Four of these stand between a robot's chassis and the steel plate under its screen mast. Heights are from the upper face of the chassis plate.

- Below: the plate is 4 mm thick with an M8 weld nut on its underside, 5.6 mm high.
- Above: the mast's plate rests on the post at 47 mm. An M8 screw comes down through it and reaches 19 mm below that face; it is tightened to 14 kN.
- Around: a plastic cover is lowered over the fitted post and has a 25 mm hole for it.

Someone leaning on the screen pulls or pushes each post with 1.9 kN, and the tilting plate bends it too. The fitter reaches it only from above, before the cover goes on. The air is humid at times. 4,000 a year.

The fitter needs something to turn from above, and the cover allows 25 mm. Hexagon bar of 19 mm across flats gives both: a socket drives it, it is 22 mm over the corners, and no flats need milling. At 4,000 a year free-cutting steel suits the lathe. Zinc keeps rust off.

The body is 47 mm long, with an M8 stud of 14 mm below. The stud passes the plate and the nut with about 4 mm to spare. Above is an M8 thread 22 mm deep for the screw's 19.

Both ends are chamfered to an 18.4 mm face. Less the 9 mm hole above it, that leaves about 200 mm², so 14 kN presses with 70 MPa.

A relief of 6.2 mm at the stud's root lets the shoulder seat flat. It is also the weakest section: I limit the stud to 8 kN, which is 265 MPa there and still four times the 1.9 kN. Whether bending opens that joint is to be tested.

CAD program (CadQuery, mm):

```python
"""Foot post."""

import cadquery as cq

PLATE = 4
TOP_Z = 158
DECK_Z = 225
DECK_T = 6
POST_FLATS = 19
FOOT_T = 10
POST_L = DECK_Z - DECK_T - TOP_Z - PLATE


def lathe(profile):
    """A solid of revolution about z, from (r, z) points."""
    return cq.Workplane("XZ").polyline(profile).close().revolve(360, (0, 0), (0, 1))


POST_STUD, POST_THREAD, POST_RELIEF, POST_CORNER, POST_CHAMFER = 14, 22, (3.1, 2.5), 11, 1.8
length = POST_L - FOOT_T
size = 8

r, edge, (neck, relief) = POST_CORNER, POST_CHAMFER, POST_RELIEF
stud = [(0, -POST_STUD), (neck, -POST_STUD), (4, 4 - neck - POST_STUD), (4, -relief), (neck, -relief), (neck, 0)]
hexagon = (
    cq.Workplane("XY", origin=(0, 0, -POST_STUD))
    .polygon(6, POST_FLATS, circumscribed=True)
    .extrude(POST_STUD + length)
    .rotate((0, 0, 0), (0, 0, 1), 30)
)

result = (
    lathe([*stud, (r - edge, 0), (r, edge), (r, length - edge), (r - edge, length), (0, length)])
    .intersect(hexagon)
    .faces(">Z")
    .workplane(origin=(0, 0, length))
    .hole(size, POST_THREAD)
)
```
